- Turns a knob's rotation into the sideways movement of a microscope's slide carriage.
- Datum: the pitch point opposite the pinion's axis, carriage at zero; x right, y away from the pinion.
- The carriage runs 23 mm left and 53 mm right of zero. Its flat underside ends at x 26 and has M3 tapped holes at x -37.5 and 12.5, y 5.5.
- Pinion: 17 teeth, normal module 0.5, pressure angle 20°, right-handed 18° helix, pitch radius 4.47 mm. Its teeth lie 0.2 to 2.7 mm below the carriage.
- Room: a trench from y -1 to 10.5, with its floor 2.8 mm below the carriage and its left end never nearer than x -64.
- Someone turning on against the end stop with 60 N mm loads the teeth with 60 / 4.47 = 13 N.
- The feel must be smooth. Greased; ethanol may reach it.
- 800 a year.

With the carriage moving 23 mm one way and 53 mm the other, the pinion meets the rack from x -53 to 23. Teeth run from -57 to 24.5, so 4 and 1.5 mm are spare.

The blank is laser-cut from 2.5 mm brass C360, then clamped askew by 18° so that a standard module 0.5 cutter makes the slanted teeth. Over the 2.3 mm that meets the pinion, the slant shifts a tooth by 0.75 mm, nearly half the 1.65 mm pitch. Engagement is spread by that much, which the hand feels as smoothness.

Brass is strong enough. With 13 N at one tooth's tip, the 1.24 mm thick root sees 13 x 1.125 / (2.3 x 1.24² / 6) = 25 MPa. Nickel plating covers it.

Only 0.3 mm is left between rack and trench floor, so screw heads must not stand out. Both holes are countersunk from below to 6.7 mm, which leaves 0.85 mm of straight hole. The back corners are rounded to 2 mm.

CAD program (CadQuery, mm):

```python
"""X rack, drawn as it is clamped for cutting: its right end dips by 18°, so that the teeth run along z."""

from math import cos, pi, radians, sin, tan
import cadquery as cq

M3_CLEAR = 3.4
MODULE = 0.5
PRESSURE_ANGLE = 20
HELIX = 18
FACE_MODULE = MODULE / cos(radians(HELIX))
TOOTH_PITCH = pi * FACE_MODULE
X_TEETH = 17
X_PITCH_R = FACE_MODULE * X_TEETH / 2
DRIVE_X, DRIVE_Y = 75.5, 44
X_RACK_T = 2.5
X_RACK_W, X_RACK_ENDS, X_RACK_SCREWS, X_RACK_SCREW_Y = 10.5, (-57, 24.5), (38, 88), 54
SUNK_HEAD_D = 6.7
ALONG = cq.Vector(cos(radians(HELIX)), 0, -sin(radians(HELIX)))
UP = cq.Vector(sin(radians(HELIX)), 0, cos(radians(HELIX)))
ASKEW = cq.Plane(origin=(0, 0, 0), xDir=ALONG, normal=UP)
ASKEW_FLIPPED = cq.Plane(origin=(0, 0, 0), xDir=ALONG, normal=UP * -1)


def gap_numbers(ends):
    """The first and the last of a rack's tooth gaps; they run out through both ends."""
    return round(ends[0] / TOOTH_PITCH) - 1, round(ends[1] / TOOTH_PITCH) + 1


def rack_gaps(ends):
    """Tooth gaps along the pitch line y = 0, open toward -y."""
    mouth, floor = [MODULE * (pi / 4 + depth * tan(radians(PRESSURE_ANGLE))) for depth in (1, -1.25)]
    first, last = gap_numbers(ends)
    gaps = (
        cq.Sketch()
        .push([(i * pi * MODULE, 0) for i in range(first, last + 1)])
        .polygon([
            (-mouth, -MODULE),
            (mouth, -MODULE),
            (floor, 1.25 * MODULE),
            (-floor, 1.25 * MODULE),
            (-mouth, -MODULE),
        ])
    )
    return cq.Workplane("XY").placeSketch(gaps).extrude(ends[1] - ends[0], both=True)


# y runs the other way on the flipped plane
X_RACK_HOLES = [(x - DRIVE_X, -(X_RACK_SCREW_Y - DRIVE_Y - X_PITCH_R)) for x in X_RACK_SCREWS]


def x_rack_blank():
    """Origin at the pitch point."""
    start, end = X_RACK_ENDS
    return (
        cq.Workplane(ASKEW)
        .center(start, -MODULE)
        .box(end - start, X_RACK_W, X_RACK_T, centered=False)
        .faces(">Y")
        .edges(cq.selectors.ParallelDirSelector(UP))
        .fillet(2)
    )


rack = x_rack_blank().cut(rack_gaps(X_RACK_ENDS))

result = (
    cq.Workplane(ASKEW_FLIPPED)
    .add(rack)
    .pushPoints(X_RACK_HOLES)
    .cskHole(M3_CLEAR, SUNK_HEAD_D, 90)
)
```
